A robot's wrist joint needs a case for its motor and gear. Datum: the joint axis z (cap upward) crosses the side port's axis x at zero. Sizes in mm.

- Output bearing 71 × 11, seat face z = −35, eight M2.5 on a 65.5 circle. Case ends at −48.7, with a 72.6 step for a slide ring.
- Gear ring 50, seat −20.5, six M3 on a 44 circle.
- Shaft seal 23, from −18.5; motor bearing 26, seat −15.
- Stator 50 × 8, from −6, bonded.
- Motor cover: 54 register at z = 4; three M3 at radius 30.5 (60°, 180°, 300°).
- Cap: 76 across, rising 23° portward through z = 24.
- Port: parting plane x = 74, rim 60, neck 57, bore 46, sixteen V-recesses with flanks 30° to the parting plane, the wide one capward with a 2 mm pin.
- Wires pass from port to cap.
- Torque at the port: 37 N m.
- IP54; 6,000 a year.

The wires need a room that runs from the port, round the motor and up to the cap. The port's end wall closes it to a 46 mm bore, so no steel core could be withdrawn. A sand core can, and gravity die casting takes one. A356 casts soundly and leads the motor's heat outward.

The barrel is 76 mm across with 3 mm walls, bored to 2.5 mm round the output bearing. Load does not set them: 37 N m shears the port's end wall at the neck by 37,000 / (2π × 28.5² × 3) = 2.4 MPa.

A sleeve inside holds the stator. Ribs carry the bosses for the three M3 threads and tie the sleeve to the outer wall. They run 13 mm outward from the thread's centre, so that they end in the wall. At 180° 6 mm would do, but at 60° and 300° the wall runs out into the port: above z = −8 the nearest corners of ribs so short stop up to 0.6 mm away from it, and no sand core can form so thin a gap. The ribs also run down past the port's blend, which would otherwise leave a pocket under 3 mm wide beneath those two. The port blends all round into the barrel.

Bearing, gear and motor seats are bored after casting, stepping down from each end toward the shaft seal, so every piece goes in from an open side. The stator bore is 0.05 mm over size for glue.

CAD program (CadQuery, mm):

```python
"""Long small housing."""

from math import cos, pi, radians, sin, sqrt, tan
import cadquery as cq

WRIST_1_OFFSET = 126.7  # forearm tube out to the axis of wrist 2
PITCH = {2: 0.4, 2.5: 0.45, 3: 0.5, 4: 0.7, 5: 0.8, 6: 1}  # ISO 261
TAP_DRILL = {2: 1.6, 2.5: 2.05, 3: 2.5, 4: 3.3, 5: 4.2, 6: 5}
DRILL_POINT = 0.3  # of the diameter
LEAD = 0.4  # lead-in chamfers
SLIP = 0.04  # play of a pilot, off the shaft
SEAT = 0.02  # play of the front motor bearing, which slides into its bore and is fixed there by retaining compound
BOND = 0.05  # glue gap
FLANK = 30  # of teeth and clamp groove, to the parting plane
TEETH = 16
LAND = 0.15  # each flange's face stands this far from the parting plane, so that the flanks carry
KEY_RELIEF = 0.3  # the wide recess stands this far off each flank of the wide tooth, so that only the like teeth seat
RIM_SLANT = 23  # of the cap opening
POST_M = 3
POST_STUD = 8
EAR = 3  # of the motor cover, under the standoffs

# clamp
span, slide, cove_r, cove_w, crest = 8, 0.5, 2, 1.2, 0.4
tooth, key_tooth, key_d, key_long, key_high, pilot = 1.2, 1.5, 2, 6, 1.5, 0.8
rim, neck, tooth_bore, bore = 60, 57, 52, 46

# housing
r, out, rim_z = 38, 52.7, 24
post_r, posts = 30.5, (60, 180, 300)
wall, port_wall = 3, 3
main_od, main_w, main_z, main_pitch = 71, 11, -46, 56
outer_pcd, main_n, main_m, outer_screw = 65.5, 8, 2.5, 16
pitch_d, spline_z, spline_od, spline_w = 35.6, -20.5, 50, 6
spline_pcd, spline_n, spline_m, spline_screw = 44, 6, 3, 12
floor_z, deck_z, sleeve_r = -13.5, 4, 29
stator_od, stack_z, coil, coil_rim = 50, -6, 4, 1.6
journal, ball_od, front_z, seal_od, seal_z = 17, 26, -15, 23, -18.5

end_z = span / 2 - out  # the housing's output end
step_d = main_od + 1.6  # centres the slide ring
main_top = main_z + main_w
register_d = stator_od + 4  # centres the motor cover
port = WRIST_1_OFFSET - out


def turned(points):
    """A solid of revolution about z through (radius, z) points."""
    return cq.Workplane("XZ").polyline(points).close().revolve(360, (0, 0, 0), (0, 1, 0))


def thread_depths(m, engaged):
    """Depth of the thread and of its tap drill for a screw that goes in so far."""
    return engaged + 2 * PITCH[m], engaged + 4 * PITCH[m]


def tapped_holes(places, m, engaged):
    """Tapped holes that go down from the places on a workplane."""
    thread, drill = thread_depths(m, engaged)
    core = TAP_DRILL[m]
    hole = turned([(0, 0), (m / 2, 0), (m / 2, -thread), (core / 2, -thread), (core / 2, -drill), (0, -drill - DRILL_POINT * core)]).val()
    return places.eachpoint(lambda loc: hole.moved(loc), useLocalCoordinates=True)


def facing_output(z):
    """A workplane at z that looks toward the output end."""
    return cq.Workplane(cq.Plane(origin=(0, 0, z), xDir=(1, 0, 0), normal=(0, 0, -1)))


def port_neck(r, face):
    """The side port from its face at x = face, blended all round into a barrel of the same radius."""
    start, around, rings = min(face - 1, r + 8), 24, []
    for t in (0, 0.15, 0.3, 0.45, 0.6, 0.75, 0.88, 1):
        rings.append([])
        for k in range(around):
            s, c = sin(2 * pi * k / around), cos(2 * pi * k / around)
            turn = radians(88) * s
            on_port = cq.Vector(start, r * s, r * c)
            on_barrel = cq.Vector((r - 0.4) * cos(turn), (r - 0.4) * sin(turn), (r + 5) * c)
            pull = 0.38 * (on_barrel - on_port).Length
            leave = on_port - cq.Vector(pull, 0, 0)
            arrive = on_barrel - cq.Vector(-1.2 * s * sin(turn), 1.2 * s * cos(turn), c).normalized() * pull
            rings[-1].append(on_port * (1 - t) ** 3 + leave * (3 * t * (1 - t) ** 2) + arrive * (3 * t * t * (1 - t)) + on_barrel * t**3)
    rings = [[cq.Vector(face, p.y, p.z) for p in rings[0]], *rings, [cq.Vector(-5, 0.9 * p.y, 0.9 * p.z) for p in rings[-1]]]
    wires = [
        cq.Wire.assembleEdges([cq.Edge.makeSpline(points, periodic=True, parameters=list(range(around + 1)))])
        for points in rings
    ]
    lofts = [cq.Solid.makeLoft(wires[:2], True), cq.Solid.makeLoft(wires[1:-1]), cq.Solid.makeLoft(wires[-2:], True)]
    skins = [f for loft in lofts for f in loft.Faces() if f.geomType() != "PLANE"]
    ends = [cq.Face.makeFromWires(wires[0]), cq.Face.makeFromWires(wires[-1])]
    return cq.Solid.makeSolid(cq.Shell.makeShell([ends[0], *skins, ends[1]])).fix()


def barrel(r, bottom, top, face):
    """The T-shaped body of a housing, up to the slanted opening."""
    above = (
        cq.Workplane("XY", origin=(0, 0, top))
        .transformed(rotate=(0, -RIM_SLANT, 0))  # rises toward the port
        .rect(8 * r, 8 * r)
        .extrude(4 * r)
    )
    return (
        cq.Workplane("XY", origin=(0, 0, bottom))
        .circle(r)
        .extrude(4 * r)
        .rotate((0, 0, 0), (0, 0, 1), 180)
        .union(cq.Workplane(obj=port_neck(r, face)))
        .cut(above)
    )


def housing_room():
    """The cored room round the motor sleeve and in the port, where the wires run."""
    gear_case = (
        cq.Workplane("XY", origin=(0, 0, floor_z))
        .circle(r - 1)
        .extrude(-out)
        .rotate((0, 0, 0), (0, 0, 1), 180)
    )
    sleeve = cq.Workplane("XY", origin=(0, 0, deck_z)).circle(sleeve_r).extrude(-out)
    room = barrel(r - wall, -out, rim_z + 4, port - span / 2 - port_wall).cut(gear_case).cut(sleeve)
    # ribs, with a boss for each standoff
    rib = (
        cq.Workplane("XY", origin=(0, 0, deck_z))
        .moveTo(post_r + 13, -4.5)  # ends in the wall, also where that runs out into the port
        .lineTo(post_r + 13, 4.5)
        .lineTo(post_r, 4.5)
        .threePointArc((post_r - 4.5, 0), (post_r, -4.5))
        .close()
        .extrude(-out)  # past the port's blend, so that no pocket is left under a rib
        .union(
            cq.Workplane("XY", origin=(0, 0, deck_z))
            .center(0.75 * post_r, 0)
            .rect(post_r / 2, 4)
            .extrude(-out)
        )
    )
    for angle in posts:
        room = room.cut(rib.rotate((0, 0, 0), (0, 0, 1), angle))
    return room


def recessed_flange():
    """From the pilot's bore, over the rim, to the foot of the neck."""
    pilot_r = tooth_bore / 2 - 0.2
    cove_floor = rim / 2 - cove_r + sqrt(cove_r**2 - cove_w**2)
    flank_foot = cove_w + crest + (rim - neck) / 2 * tan(radians(FLANK))
    return (
        cq.Workplane("ZX", origin=(port, 0, 0))
        .moveTo(bore / 2, pilot)
        .lineTo(pilot_r - LEAD, pilot)
        .lineTo(pilot_r, pilot - LEAD)
        .lineTo(pilot_r, -LAND)
        .lineTo(cove_floor, -LAND)
        .radiusArc((rim / 2, -cove_w), -cove_r)
        .lineTo(rim / 2, -cove_w - crest)
        .lineTo(neck / 2, -flank_foot)
        .lineTo(neck / 2, -span / 2 - 1)
        .lineTo(bore / 2, -span / 2 - 1)
        .close()
        .revolve(360, (0, 0, 0), (0, 1, 0))
    )


def vee(extra=0):
    """Radial prism of a tooth's section; extra is half the extra width."""
    top = pilot + 0.05
    half = (tooth + top) / tan(radians(FLANK))
    points = [(-tooth, extra), (top, half + extra), (top, -half - extra)]
    if extra:
        points.append((-tooth, -extra))
    return (
        cq.Workplane("XY", origin=(port, 0, bore / 2 - 1.5))
        .polyline(points)
        .close()
        .extrude((rim - bore) / 2 + 2)
    )


# The housing's bores from the output end inward: main bearing, circular spline, room for the cup's end, shaft.
main, spline = main_od / 2, spline_od / 2
seat = spline_z - spline_w / 2
gear_bores = [
    (main + LEAD, end_z), (main, end_z + LEAD), (main, main_top),
    (main_pitch / 2 + 1.5, main_top), (main_pitch / 2 + 1.5, main_top + 1), (spline + LEAD, main_top + 1),
    (spline + LEAD, seat - LEAD), (spline, seat), (spline, spline_z),
    (pitch_d / 2 + 1, spline_z), (pitch_d / 2 + 1, spline_z + 1),
    (journal / 2 + 1, spline_z + 1), (journal / 2 + 1, seal_z),
]

# The bores from the cap side inward: cover register, stator, end windings, front bearing, seal.
register, stator, ball, seal = register_d / 2, (stator_od + BOND) / 2, (ball_od + SEAT) / 2, seal_od / 2
floor = stack_z - coil - 1
motor_bores = [
    (register + LEAD, deck_z), (register, deck_z - LEAD), (register, deck_z - 2),
    (stator + LEAD, deck_z - 2), (stator, deck_z - 2 - LEAD), (stator, stack_z),
    (stator - coil_rim / 2, stack_z), (stator - coil_rim / 2, floor),
    (ball + LEAD, floor), (ball, floor - LEAD), (ball, front_z),
    (seal + LEAD, front_z), (seal, front_z - LEAD), (seal, seal_z),
]

body = barrel(r, end_z, rim_z, port - span / 2).cut(housing_room()).union(recessed_flange())

# the first recess is wider, and lets the flanges mesh one way only
body = body.cut(vee(key_tooth / 2 + KEY_RELIEF / sin(radians(FLANK))))
for k in range(1, TEETH):
    body = body.cut(vee().rotate((0, 0, 0), (1, 0, 0), k * 360 / TEETH))
key_hole = (
    cq.Workplane("ZX", origin=(port + key_high, 0, tooth_bore / 2 + 0.5))
    .polyline([(0, 0), (key_d / 2, 0), (key_d / 2, -key_long), (0, -key_long - DRILL_POINT * key_d)])
    .close()
    .revolve(360, (0, 0, 0), (0, 1, 0))
)
port_bore = cq.Workplane("YZ", origin=(port, 0, 0)).circle(bore / 2).extrude(-(span / 2 + port_wall + 1))
body = body.cut(key_hole).cut(port_bore)

body = body.cut(turned([(0, end_z), *gear_bores, *motor_bores[::-1], (0, deck_z)]))

# The step at the output end, on which the slide ring runs.
ring_step = cq.Workplane("XY", origin=(0, 0, end_z)).circle(r + 0.5).circle(step_d / 2).extrude(slide + SLIP)
body = body.cut(ring_step)

# evenly spaced, half a step off the x axis
main_places = facing_output(main_top).polarArray(outer_pcd / 2, 180 / main_n, 360, main_n)
spline_places = facing_output(spline_z).polarArray(spline_pcd / 2, 180 / spline_n, 360, spline_n)
post_places = cq.Workplane("XY", origin=(0, 0, deck_z)).polarArray(post_r, posts[0], 360, len(posts))
body = (
    body.cut(tapped_holes(main_places, main_m, outer_screw - main_w))
    .cut(tapped_holes(spline_places, spline_m, spline_screw - spline_w))
    .cut(tapped_holes(post_places, POST_M, POST_STUD - EAR))
)

result = body
```
